This open tub carries a whole pool robot and is its pump's suction chamber: blocked filters put 0.1 bar on it. Measure x across and y along from the robot's centre, z from the pool floor. The deck lies on its rim at z 218, with screws at x/y ±176.5/±58, ±169.5/±149 and ±175/±88. The motor unit stands at z 80.5 on screws at x -117 and 73, y ±22. Floor mouths of 120 x 20 mm slide at y ±82. Side frames bolt on at x ±172, at y/z ±35/58 and ±100/74. The cable's plug pulls 250 N outward at x -172, z 180, on screws at y ±12.5; each ±58 screw pulls up 540 N. Rollers of 110 mm turn at y ±175, z 55. Bushed shafts cross its floor at x -138, its sides at z 111.3. A side panel screws on at x/y/z 174/33/181 and another at -174/-33/181; the lower shells screw on from below at z 124, x 0 and ±110, y ±143.5. The brush slides under the floor on posts at x ±55, y 0. The filters hang 172 mm deep from y ±130, z 239.5, their tops leaning outward by 14°, and close on walls round the mouths. Water must drain on lifting. We need 12,000 a year, for chlorinated water.

A deep tub with this many seats is a moulding at 12,000 a year. I choose ABS, which shrinks little, so the screw patterns stay true.

Suction sets the shape. The floor, about 313 x 212 mm, carries 660 N at 0.1 bar. Walls stay 3 mm thick. Four flutes in each side wall stand 12 mm into the tub and are hollow from outside, so they stiffen without thick plastic. Six ribs rise 27 mm from the floor, and six brace each end wall.

The end walls slope outward from y 106 at the floor to 134 under a shelf at z 124, which clears the rollers by 4 mm. Above the shelf the tub widens to y 171.

Lugs outside the rim take the screws, with gussets beside the handles' screws. The plug's two bosses take 125 N each. Six floor openings, with bosses for flaps that suction shuts, drain the tub. One slide on each side forms the side bosses.

The part in build123d (millimetres):

```python
"""Chassis."""

import math
from functools import cache
from build123d import *

WALL = 3
DRAFT = 1
CORNER_R = 1.5
ROOT_R = 0.8
PILOT = {2.9: 2.35, 3.5: 2.8, 4.2: 3.4}  # by thread-forming screw
CLEAR = {2.9: 3.2, 3.5: 3.8, 4.2: 4.6}
BOSS = {2.9: 6.4, 3.5: 7.4, 4.2: 8.8}
SHAFT_D = 8
UPPER_BUSH = (10, 10, 18)
LOWER_BUSH = (12, 9, 20)
BUSH_T = 1
BUSH_OD = SHAFT_D + 2 * BUSH_T
DRIVE_Z = 111.3
PULLEY_X = 165.3
PANEL_SCREW, PANEL_SEAT = (33, 181), 174  # y, z; x
HANDLE_SCREW = (176.5, 58)
PILLARS, PILLAR_SEAT = [(35, 58), (100, 74)], 172  # y, z; x
TUB_X, TUB_R, FLOOR_Z, SHELF_Z, RIM_Z = 160, 10, 32, 124, 218
TUB_Y = (106, 134, 153, 171)  # at the floor, under the shelf, on the shelf, at the rim
RIM_LUG, RIM_SCREW, WING_SCREW = [(154, 49), (183, 49), (183, 92), (176.5, 157), (154, 157)], (169.5, 149), (175, 88)
FLUTE_Y, FLUTE, FLUTE_Z = (22.5, 80), (15, 12), (190, 213)  # hollow ribs in the side walls: depth and width; where they run out
FLOOR_RIBS, FLOOR_RIB_Z, END_RIBS = (20, 73, 117), 62, (20, 57.5, 95)  # x, top, x
RIM_FLANGE, RIM_TONGUE = 5.5, (2.7, 5)  # along the end walls: how far it stands out; width and height
WEEPS, WEEP_D = [(98, 0), (130, 50)], 3
CHIN_SCREWS = [(-110, 143.5), (0, 143.5), (110, 143.5)]
GUSSET_Y = (52, 65)
FILTER_Y = 130
FILTER_Z = 239.5
FILTER_LEAN = 14
FILTER_DEPTH = 172
MOUTH = (120, 20)
MOUTH_WALL = 1.5
MOUTH_Y = 82
MOUTH_Z = 18
MOUTH_H = 38
MOUTH_POST = 69
THROAT_H = 9.8
FLAP_SCREW = (50, 4.8)
DRAIN_EDGE = 22
FEET, FOOT_Z, FOOT_T, FOOT_W = [(-117, 22), (73, 22)], 80.5, 3.5, 15
CABLE_Z = 180
PLUG_D = 13
PLUG_SEAT = 172
PLUG_SCREW = 12.5
CRANK_X = -138
CRANK_TOP = 77.4
LINK_Z = 26
BRUSH = (200, 30)
BRUSH_POST = 55
WALL_BUSH_X = PULLEY_X - 0.3 - BUSH_T
BRUSH_Z = LINK_Z - 0.3 - WALL
UPPER_BUSH_Z, LOWER_BUSH_Z = CRANK_TOP - 0.3 - BUSH_T, FLOOR_Z + BUSH_T
CRANK_STEP = UPPER_BUSH_Z - UPPER_BUSH[1]


def rise(length, angle=DRAFT):
    return abs(length) * math.tan(math.radians(angle))


def polar(r, angle, centre=(0, 0)):
    return centre[0] + r * math.cos(math.radians(angle)), centre[1] + r * math.sin(math.radians(angle))


def corners(*spots):
    """Each (a, b, ...) mirrored in a and in b."""
    return [(i * a, j * b, *rest) for a, b, *rest in spots for i in (1, -1) for j in (1, -1)]


def both(*spots):
    """Each (a, ...) mirrored in a."""
    return [(i * a, *rest) for a, *rest in spots for i in (1, -1)]


def across(x):
    """The plane at x, with y and z as its coordinates."""
    return Plane.YZ.offset(x)


def along(y):
    """The plane at y, with x and z as its coordinates."""
    return Plane.XZ.offset(-y)


def level(z):
    return Plane.XY.offset(z)


def box(x0, x1, y0, y1, z0, z1):
    return Solid.make_box(abs(x1 - x0), abs(y1 - y0), abs(z1 - z0), Plane((min(x0, x1), min(y0, y1), min(z0, z1))))


def peg(plane, spot, d, length, draft=0.5):
    """A round boss or core pin, d across on the plane, that narrows by its draft; a negative length runs against the normal."""
    foot = Plane(plane.from_local_coords(spot), x_dir=plane.x_dir, z_dir=plane.z_dir * math.copysign(1, length))
    if not draft:
        return Solid.make_cylinder(d / 2, abs(length), foot)
    return Solid.make_cone(d / 2, d / 2 - rise(length, draft), abs(length), foot)


def tube(plane, spot, d, bore, length, draft=0.5):
    """A cored boss. Its bore opens at the narrow end, which lies on the plane if the draft is negative."""
    core = peg(plane.offset(length), spot, bore, -length) if draft > 0 else peg(plane, spot, bore, length)
    return peg(plane, spot, d, length, draft) - core


def seat(plane, spot, d, length):
    """A straight bore with a lead-in at the plane."""
    return peg(plane, spot, d, length, 0) + peg(plane, spot, d + 0.7, math.copysign(0.6, length), 30)


def half_turn(*shapes):
    """The shapes, and their twins at the other end or side."""
    return [*shapes, *[shape.rotate(Axis.Z, 180) for shape in shapes]]


def oblong(plane, spot, w, h, r=0):
    if not r:
        return plane * Pos(*spot) * Wire.make_rect(w, h)
    centres = [(w / 2 - r, h / 2 - r), (r - w / 2, h / 2 - r), (r - w / 2, r - h / 2), (w / 2 - r, r - h / 2)]
    edges = []
    for k, centre in enumerate(centres):
        edges += [Edge.make_circle(r, Plane(centre), 90 * k, 90 * k + 90), Edge.make_line(polar(r, 90 * k + 90, centre), polar(r, 90 * k + 90, centres[(k + 1) % 4]))]
    return plane * Pos(*spot) * Wire(edges)


def pad(plane, spot, w, h, r, length, draft=DRAFT):
    """A block or pocket, w x h on the plane with corners r, that narrows by its draft."""
    less = rise(length, draft)
    return Solid.make_loft([oblong(plane, spot, w, h, r), oblong(plane.offset(length), spot, w - 2 * less, h - 2 * less, r and max(r - less, 0.3))], ruled=True)


def inside_corners(part, where=lambda spot: True):
    """The edges along which two faces meet in a sharp inside corner, and whose middles lie where asked."""
    beside, edges = {}, []
    for face in part.faces():
        for edge in face.edges():
            middle = edge @ 0.5
            if edge in beside and where(middle) and face.normal_at(middle).cross(beside[edge].normal_at(middle)).dot(edge % 0.5) < -0.5:
                edges.append(edge)
            beside[edge] = face
    return edges


def polygon(plane, points, r=0):
    wire = Wire.make_polygon([(*p, 0) for p in points])
    return plane * (wire.fillet_2d(r, wire.vertices()) if r else wire)


def prism(wire, plane, length):
    return Solid.extrude(Face(wire), plane.z_dir * length)


def slab(plane, points, length, r=0):
    return prism(polygon(plane, points, r), plane, length)


def chain(plane, points):
    return [plane * Edge.make_line(a, b) for a, b in zip(points, points[1:])]


def arc(plane, a, b, c):
    return plane * Edge.make_three_point_arc(a, b, c)


def cove(plane, corner, start, end, length):
    """A straight fillet between two walls that leave the corner at these angles, with its middle on the plane."""
    half, way, foot = math.radians(end - start) / 2, (start + end) / 2, plane.offset(-length / 2)
    a, b = (polar(CORNER_R / math.tan(half), angle, corner) for angle in (start, end))
    return prism(Wire([arc(foot, a, polar(CORNER_R / math.sin(half) - CORNER_R, way, corner), b), *chain(foot, [b, polar(-1, way, corner), a])]), foot, length)


def filter_plane(height=0):
    """Square to the front filter, at a height over the underside of its flange."""
    lean = math.radians(FILTER_LEAN)
    return Plane((0, -FILTER_Y, FILTER_Z), x_dir=(1, 0, 0), z_dir=(0, -math.sin(lean), math.cos(lean))).offset(height)


def tub_x(z):
    return TUB_X - rise(RIM_Z - z)


@cache
def tub_body(inset=0):
    """The sump and the wider tub over it, each rounded at its floor."""
    row = lambda z, y: oblong(level(z), (0, 0), 2 * (tub_x(z) - inset), 2 * (y - inset * 1.04), TUB_R - inset)
    lean, lap = (TUB_Y[1] - TUB_Y[0]) / (SHELF_Z - FLOOR_Z), 10
    lower = Solid.make_loft([row(FLOOR_Z + inset, TUB_Y[0] + lean * inset), row(SHELF_Z + lap, TUB_Y[1] + lean * lap)], ruled=True)
    upper = Solid.make_loft([row(SHELF_Z + inset, TUB_Y[2] + 0.2 * inset), row(RIM_Z, TUB_Y[3])], ruled=True)
    lower, upper = (body.fillet(WALL + CORNER_R - inset, body.faces().sort_by(Axis.Z)[0].edges()) for body in (lower, upper))
    return lower + upper


def rim_lugs(z):
    return [slab(level(z), [(i * x, j * y) for x, y in RIM_LUG], WALL, 3) for i in (1, -1) for j in (1, -1)]


def web(plane, points, z, height, root=2.4):
    """An upright rib about the plane, with its root at z, drafted over its height."""
    size = (root, 400) if plane.z_dir.X else (400, root)
    return slab(plane.offset(-2), points, 4) & pad(level(z), tuple(plane.origin)[:2], *size, 0, height, 0.55)


def handle_gusset(y):
    top = RIM_Z - WALL / 2
    return web(along(y), [(TUB_X - 2, top - 32), (RIM_LUG[1][0] - 1, top), (TUB_X - 2, top)], top, -32)


def flutes(inset=0):
    """Hollow ribs up both side walls, open to the outside and through the floor."""
    (deep, w), ribs = FLUTE, []
    for y in [j * y for y in FLUTE_Y for j in (1, -1)]:
        rows = []
        for z, depth in ((FLOOR_Z, deep), (FLUTE_Z[0], deep), (FLUTE_Z[1], WALL)):
            half = lambda x: w / 2 - inset - rise(z - FLOOR_Z, 0.55) + rise(x - tub_x(FLOOR_Z) + deep, 2)
            tip, out = tub_x(z) - depth + inset, TUB_X + 2
            rows.append(polygon(level(z), [(x, y + j * half(x)) for x, j in ((tip, -1), (out, -1), (out, 1), (tip, 1))]))
        ribs.append(Solid.make_loft(rows, ruled=True))
    return half_turn(*ribs)


def floor_rib(x):
    """From well to well, or from wall to wall. Under the motor unit it has two horns, which lead its feet in and centre them."""
    root, top = FLOOR_Z + WALL / 2, FLOOR_RIB_Z
    ends = [MOUTH_Y - MOUTH[1] / 2 - 5] * 2 if abs(x) < MOUTH_POST + 10 else [TUB_Y[0] - 1, TUB_Y[0] + 7.5]
    half = [(ends[0], root), (ends[1], top)]
    for y in [y + FOOT_W / 2 for at, y in FEET if at == x]:
        half += [(y + 16, top), (y + 4.5, FOOT_Z + 7), (y + 2, FOOT_Z + 7), (y + 0.1, FOOT_Z + FOOT_T), (y - 0.1, FOOT_Z - 10)]
    return web(across(x), half + [(-y, z) for y, z in half[::-1]], root, FOOT_Z + 8 - root, WALL)


def end_rib(x):
    """It braces the rear wall on the shelf, and leads the filter's foot over the shelf's edge."""
    root, top = SHELF_Z + WALL / 2, RIM_Z - 5
    return web(across(x), [(TUB_Y[1] - 2.1, root), (TUB_Y[2] - 1, root), (TUB_Y[3] - 2, top), (TUB_Y[3] - 7.5, top)], root, top - root, WALL)


def rim_flange():
    """Along the rear wall. Its tongue stands outside the deck's edge, so suction draws the joint shut."""
    length, (w, high) = 2 * (TUB_X - TUB_R - 1), RIM_TONGUE
    return [box(-length / 2, length / 2, TUB_Y[3] - 2, TUB_Y[3] + RIM_FLANGE, RIM_Z - WALL, RIM_Z), pad(level(RIM_Z), (0, TUB_Y[3] + 0.2 + w / 2), length - 2, w, 0, high, 4)]


def plug_seat():
    """On the left wall: a collar round the cable's plug, and two bosses that take the cable's pull."""
    wall, reach = across(1 - tub_x(CABLE_Z)), tub_x(CABLE_Z) - 1 - PLUG_SEAT
    return [peg(wall, (0, CABLE_Z), PLUG_D + 6, reach), *[tube(wall, spot, BOSS[4.2] + 0.3, PILOT[4.2], reach) for spot in both((PLUG_SCREW, CABLE_Z))]]


def rim_screws():
    return corners(HANDLE_SCREW, RIM_SCREW, WING_SCREW)


def throat():
    """The front mouth's guide in the floor."""
    w, h = (size + 2 * MOUTH_WALL + 0.5 for size in MOUTH)
    return pad(level(FLOOR_Z + THROAT_H), (0, -MOUTH_Y), w, h, 4, -THROAT_H, 0.5)


def inlet_well():
    """The wall round the front mouth, on which the filter's floor closes."""
    w, h, foot = 2 * MOUTH_POST + 22, MOUTH[1] + 12.6, FLOOR_Z + WALL
    with BuildPart() as well:
        add(pad(level(foot), (0, -MOUTH_Y), w, h, 6, 50, 0.5))
        add(pad(level(foot), (0, -MOUTH_Y), w - 6, h - 6, 3, 51, -0.5), mode=Mode.SUBTRACT)
        add(pad(level(foot), (0, -MOUTH_Y), MOUTH[0] + 8.5, h - 3, 3, THROAT_H - WALL, 0.5))
        add([tube(level(foot), (x, -MOUTH_Y), BOSS[3.5], PILOT[3.5], MOUTH_Z + MOUTH_H - foot) for x in (-MOUTH_POST, MOUTH_POST)])
        split(bisect_by=filter_plane(-FILTER_DEPTH - 0.2), keep=Keep.BOTTOM)
    return well.part


def crank_bore():
    """With a seat for a bush at each end."""
    spot, (bore, length, flange) = (CRANK_X, 0), LOWER_BUSH
    return [peg(level(FLOOR_Z), spot, flange + 0.4, BUSH_T, 0), seat(level(LOWER_BUSH_Z), spot, bore + 2 * BUSH_T, length), peg(level(FLOOR_Z), spot, bore + 1.5, CRANK_STEP - FLOOR_Z, 0.6),
            seat(level(UPPER_BUSH_Z), spot, UPPER_BUSH[0] + 2 * BUSH_T, -UPPER_BUSH[1] - 1)]


def motor_posts():
    return [(x, j * y) for x, y in FEET for j in (1, -1)]


def drain_screws():
    return corners((FLAP_SCREW[0], DRAIN_EDGE + FLAP_SCREW[1]))


floor, under, wall = level(FLOOR_Z + WALL), level(FLOOR_Z), lambda z: tub_x(z) - 1
with BuildPart() as tub:
    add(tub_body())
    add([*rim_lugs(RIM_Z - WALL), *half_turn(*rim_flange(), *[handle_gusset(j * y) for y in GUSSET_Y for j in (1, -1)])])
    add(tub_body(WALL) - flutes(), mode=Mode.SUBTRACT)
    add(flutes(WALL), mode=Mode.SUBTRACT)
    fillet(inside_corners(tub.part, lambda spot: spot.Z < RIM_Z - 1 and abs(spot.Z - SHELF_Z) > 6 or abs(spot.Y) < FLUTE_Y[1] + FLUTE[1]), ROOT_R)
    sump = math.degrees(math.atan2(FLOOR_Z - SHELF_Z, TUB_Y[0] - TUB_Y[1]))
    add(half_turn(cove(across(0), (TUB_Y[1], SHELF_Z), sump, 0, 2 * (tub_x(SHELF_Z) - TUB_R - 1))))
    # the wells and the ribs, rounded at their roots
    add(half_turn(inlet_well()))
    add([*[floor_rib(i * x) for x in FLOOR_RIBS for i in (1, -1)], *half_turn(*[end_rib(i * x) for x in END_RIBS for i in (1, -1)])])
    in_well = lambda spot: abs(spot.X) < MOUTH_POST + 9.5 and abs(abs(spot.Y) - MOUTH_Y) < MOUTH[1] / 2 + 5
    fillet(inside_corners(tub.part, lambda spot: abs(spot.X) < FLOOR_RIBS[-1] + WALL and (spot.Z < FLOOR_RIB_Z and not in_well(spot) or SHELF_Z + 1 < spot.Z < RIM_Z - WALL)), ROOT_R)
    # right and left walls: bosses for the side frames and panels, and the pulley shaft's bush
    side = [tube(across(wall(z)), (y, z), BOSS[4.2] + 0.3, PILOT[4.2], PILLAR_SEAT - wall(z)) for y, z in both(*PILLARS)]
    side += [tube(across(wall(z)), (y, z), BOSS[4.2] + 0.3, PILOT[4.2], PANEL_SEAT - wall(z)) for y, z in [PANEL_SCREW]]
    side += [peg(across(wall(DRIVE_Z)), (0, DRIVE_Z), BUSH_OD + 7, WALL_BUSH_X - wall(DRIVE_Z))]
    add([*half_turn(*side), *plug_seat()])
    add([*half_turn(seat(across(WALL_BUSH_X), (0, DRIVE_Z), BUSH_OD, -12)), peg(across(5 - TUB_X), (0, CABLE_Z), PLUG_D + 0.4, -20, -0.55)], mode=Mode.SUBTRACT)
    # floor and shelves
    add([peg(floor, spot, BOSS[4.2] + 1.2, FOOT_Z - FLOOR_Z - WALL) for spot in motor_posts()])
    add([peg(floor, spot, BOSS[2.9], 8.5) for spot in drain_screws()])
    add([peg(level(SHELF_Z + WALL), (x, j * y), BOSS[4.2], 13) for x, y in CHIN_SCREWS for j in (1, -1)])
    add(peg(floor, (CRANK_X, 0), LOWER_BUSH[2] - 0.6, UPPER_BUSH_Z - FLOOR_Z - WALL, 0.6))
    for x in (-BRUSH_POST, BRUSH_POST):
        add([peg(under, (x, 0), BOSS[3.5] + 0.2, BRUSH_Z - 0.3 - FLOOR_Z), pad(under, (x, 0), 2.4, BRUSH[1] - 4, 0, LINK_Z - FLOOR_Z), peg(floor, (x, 0), BOSS[3.5], 3)])
    holes = [peg(level(FOOT_Z), spot, PILOT[4.2], -15) for spot in motor_posts()] + [peg(under, spot, 5.2, FOOT_Z - FLOOR_Z - 17.5) for spot in motor_posts()]
    holes += [peg(under, spot, PILOT[2.9], 9.5) for spot in drain_screws()] + [peg(under, spot, WEEP_D, WALL, 0) for spot in both(*WEEPS)]
    holes += [peg(level(SHELF_Z), (x, j * y), PILOT[4.2], 14) for x, y in CHIN_SCREWS for j in (1, -1)]
    holes += [peg(level(BRUSH_Z - 0.3), (x, 0), PILOT[3.5], 13.5) for x in (-BRUSH_POST, BRUSH_POST)]
    holes += [peg(level(RIM_Z + 1), spot, CLEAR[4.2], -5, 0) for spot in rim_screws()]
    holes += [pad(level(FLOOR_Z - 1), (k * 40, j * (DRAIN_EDGE + 24)), 36, 18, 3, 5, 0) for k in (-1, 0, 1) for j in (1, -1)]
    add([*holes, *crank_bore(), *half_turn(throat())], mode=Mode.SUBTRACT)

result = tub.part
```
